This part closes the back of a strain-wave reducer in a robot's wrist joint, and carries the motor shaft's upper bearing. Take the reducer's rear face as zero, positive toward the motor.

- Reducer: 43.00 mm bore to centre on; twelve M3 screws on a 74 mm circle, the first at 15°, pass through it and your part into the housing.
- Housing: 80 mm bore, with its seat at +3 mm.
- Bearing: 37 mm outside, 7 mm wide, from −5 to +2 mm. A wave washer behind it, 1 mm high when fitted, preloads it with 40 N; the outer ring must slide to its place and is then bonded.
- The reducer's thin flexing wall is 43 mm inside, below −1.5 mm; the bore to centre on is the 1.5 mm above it.
- The motor's stator starts at +6 mm.
- The shaft is 25 mm across and runs at 3,800 rpm.

Ninety a year.

Bearing and reducer must share one axis, so seat and pilot belong on one turned piece. I make it from a 6061 slug.

The disc is 3 mm thick and 79.7 mm across, clamped between reducer and housing by the twelve screws through 3.4 mm holes. It is the 42.99 mm pilot, 1.4 mm long, that centres it; the rim stays 0.15 mm clear of the housing so that the two do not fight.

The bearing is 7 mm wide and the disc only 3, so a boss reaches 5 mm down into the reducer. It is 41.4 mm across, which keeps 0.8 mm from the flexing wall and leaves 2.2 mm round the 37.02 mm seat. That bore lets the ring slide under the washer's 40 N before it is bonded.

On the motor's side a 2 mm lip backs the washer. It ends at +5 mm, 1 mm short of the stator, and its 30 mm hole clears the shaft.

The part in build123d (millimetres):

```python
"""Small bearing plate. The reducer's rear face, the brief's zero, lies at z = 33; +z runs toward the motor."""

from functools import cache
from math import cos, radians, sin, tan
from types import SimpleNamespace as Sizes
from typing import NamedTuple
from build123d import *

BIG = Sizes(r=57, seat=50, hollow=43.5, deep=12, m=4, count=8, screw="Sunk screw M4x12")
SLIM = Sizes(r=41, seat=36, hollow=30, deep=9, m=3, count=6, screw="Sunk screw M3x10")
LEAD_IN = 0.5
LARGE = Sizes(
    name="Large", coupling=BIG, r_nose=59, r=62, top=160, branch_z=73, reach=77, blend=8, rim_z=110, cap_z=121, cap_edge=7,
    posts=(45, 135, 225, 315), post_r=51, post=30, cap_screw=16,
    # everything inside the housing
    nose=4, room=56.5, gear_r=55, gear_z=8, gear_top=42, seat_z=46, m=4, bolts=12, bolt_r=51, bolt=40, out_bolts=16, out_r=43, out_bolt_r=38.5, out_bolt=20,
    flex_r=31, cam_z=(14, 26), cam_bearing=(22.6, 9), key=Sizes(w=3, length=10, shaft=1.8, hub=1.4), bearing=(35, 47, 7),
    stator=(45, 27.5, 49, 77), rotor_r=16, ledge=80, bore=12, tube=(11, 9.5),
    plate=3, ratchet=(15, 29.5, 37), pin=(33, 5), solenoid=(180, 20, 20), disc_r=22, plugs=(152, 0, 275, 208), ways=(-25, 27, 247), harness=6, lead=4, lead_way=5, rise_r=42, notch=5.5,
    lining_r=21, flat=1, spring=(8, 4), pull=2,
    watts=500, amps=13, rated=67, peak=157, speed=180, gear="size 25", grams=dict(fixed=620, out=640, cam=170, stator=620, rotor=200, bearing=30, solenoid=45, pin=5))
SMALL = Sizes(
    name="Small", coupling=SLIM, r_nose=43.5, r=45.5, top=120, branch_z=51, reach=55, blend=5, rim_z=81, cap_z=89, cap_edge=6,
    posts=(60, 180, 300), post_r=36, post=25, cap_screw=8,
    # everything inside the housing
    nose=3, room=41, gear_r=40, gear_z=7, gear_top=33, seat_z=36, m=3, bolts=12, bolt_r=37, bolt=30, out_bolts=12, out_r=31, out_bolt_r=26.5, out_bolt=16,
    flex_r=21.5, cam_z=(11, 20), cam_bearing=(15.15, 6.2), key=Sizes(w=2, length=8, shaft=1.2, hub=1), bearing=(25, 37, 7),
    stator=(32, 20, 39, 55), rotor_r=11.5, ledge=58, bore=9.5, tube=(9, 7.5),
    plate=2.5, ratchet=(11, 21, 27), pin=(24, 4), solenoid=(120, 14, 16), disc_r=16, plugs=(152, 0, 268, 206), ways=(-27, 33, 233), harness=4.5, lead=3, lead_way=5.8, rise_r=30, notch=4.5,
    lining_r=15, flat=0.7, spring=(6, 3), pull=1,
    watts=150, amps=4, rated=24, peak=54, speed=225, gear="size 17", grams=dict(fixed=250, out=250, cam=60, stator=210, rotor=75, bearing=22, solenoid=22, pin=2.5))
PACK = Sizes(plate=1.2, lining=1, friction=0.35, ground=0.1, play=0.025, nut=5, pitch=0.75, lock=200)
BOARD = 1.6
READ_HEAD = (4, 8, 4)
POWER_PLUG, FINE_PLUG = (9.6, 13.8, 24), (7.8, 8.5, 16)  # Mini-Fit Jr. and Nano-Fit, for motors and tool: neither mates with the bus's Micro-Fit
LARGE.motor_plug, SMALL.motor_plug = Sizes(piece="Large motor plug", size=POWER_PLUG, r=43), Sizes(piece="Motor plug", size=FINE_PLUG, r=29)
PILOT_PLAY = 0.005  # on the radius, at each pilot between reducer and wave generator: in all the cam stands under 0.02 off the gear's axis
for j in (LARGE, SMALL):
    j.bearing_z = (j.gear_z - 5, j.seat_z - 1 - j.bearing[2])
    j.ring_z = j.gear_z + j.m + 1
    j.ratchet_z = j.ledge + j.plate + 1
    j.stroke = j.plate + 2.5
    j.board_z = j.ledge + j.plate + j.post
    j.board_r = j.post_r + 4
    j.disc_z = (j.board_z - READ_HEAD[2] - 6, j.board_z + BOARD + READ_HEAD[2] + 1)
    j.cap_seat = j.board_z + BOARD + j.post
    j.lead_r = j.stator[0] - 2
    j.face_z = (j.ratchet_z + PACK.ground, j.ratchet_z + j.plate - PACK.ground)
    j.lining_z = (j.face_z[0] - PACK.lining, j.face_z[1])
    j.press_z = (j.lining_z[0] - PACK.plate, j.lining_z[1] + PACK.lining)
    j.nut_z = j.press_z[1] + PACK.plate + j.spring[1]
    j.key.z = sum(j.cam_z) / 2 - 0.5
    j.plug_r = (j.pin[0] + 4, j.lead_r - 2, j.motor_plug.r, j.lead_r)
UP, DOWN = (0, 0, 1), (0, 0, -1)
CLEARANCE = {2.5: 2.9, 3: 3.4, 4: 4.5, 5: 5.5, 6: 6.6, 8: 9, 10: 11}


class Bore(NamedTuple):
    """A drilled hole: where it starts, its way into the metal, and the depth of its full diameter."""
    at: tuple
    way: tuple
    d: float
    depth: float
    tap: float = 0
    thread: float = 0
    sink: float = 0
    ream: bool = False
    pitch: float = 0

    def moved(self, frame):
        return self._replace(at=point(frame, self.at), way=direction(frame, self.way))


def point(frame, at=(0, 0, 0)):
    return tuple(round(v, 11) for v in (frame * Pos(*at)).position)


def direction(frame, way=UP):
    return tuple(round(v, 11) for v in (frame * Pos(*way)).position - frame.position)


def facing(at, way):
    """A frame at a point, its z along way."""
    return Plane(origin=at, z_dir=way).location


def polar(r, angle, z=0):
    return (r * cos(radians(angle)), r * sin(radians(angle)), z)


def spaced(count, start=0):
    return [start + 360 * k / count for k in range(count)]


def clear(at, way, m, wall, sunk=False):
    return Bore(at, way, CLEARANCE[m], wall + 0.5, sink=round(2.24 * m + 0.1, 1) if sunk else 0)


def contour(*points, plane=Plane.XZ):
    """A closed outline; a third number at a corner chamfers it."""
    corners = []
    for before, p, after in zip(points[-1:] + points[:-1], points, points[1:] + points[:1]):
        here = Vector(*p[:2])
        corners += [here + (Vector(*q[:2]) - here).normalized() * p[2] for q in (before, after)] if len(p) > 2 else [here]
    return plane * Face(Wire.make_polygon(corners))


def turn(face, at=Pos(), mode=Mode.ADD):
    """Revolves a section about the z of a frame."""
    revolve(at * face, Axis.Z.located(at), mode=mode)


def drill(holes):
    """Cuts holes with their drill points, threads (plain, at the major diameter) and countersinks."""
    tools = []
    for h in holes:
        r = h.d / 2
        side = [(h.tap / 2, 0), (h.tap / 2, h.thread), (r, h.thread)] if h.tap else [(h.sink / 2, 0), (r, h.sink / 2 - r)] if h.sink else [(r, 0)]
        outline = contour((0, -0.02), (side[0][0], -0.02), *side, (r, h.depth), (0, h.depth + r * tan(radians(31))))
        tools.append(facing(h.at, h.way) * Solid.revolve(outline, 360, Axis.Z))
    add(tools, mode=Mode.SUBTRACT)


def named(maker, *args):
    return cache(lambda: maker(*args))


def bearing_plate_holes(j):
    return [clear(polar(j.bolt_r, a, j.seat_z), DOWN, j.m, j.seat_z - j.gear_top) for a in spaced(j.bolts, 180 / j.bolts)]


def bearing_plate_section(j):
    seat, z, boss, pilot, rim = j.bearing[1] / 2 + 0.01, j.bearing_z[1], j.flex_r - 0.8, j.flex_r - PILOT_PLAY, j.gear_r - 0.15
    return contour((seat, z, LEAD_IN), (boss, z, LEAD_IN), (boss, j.gear_top - 1.4), (pilot, j.gear_top - 1.4, 0.3), (pilot, j.gear_top), (rim, j.gear_top, 0.3), (rim, j.seat_z, LEAD_IN),
                   (seat + 2.5, j.seat_z), (seat + 2.5, j.seat_z + 2), (seat - 3.5, j.seat_z + 2), (seat - 3.5, j.seat_z), (seat, j.seat_z))


def bearing_plate(j):
    """Closes the reducer, and is centred in it; the motor shaft's upper bearing slides in against a wave washer, and is bonded at that preload."""
    with BuildPart() as piece:
        turn(bearing_plate_section(j))
        drill(bearing_plate_holes(j))
    return piece.part


make_small_bearing_plate = named(bearing_plate, SMALL)

result = make_small_bearing_plate()
```
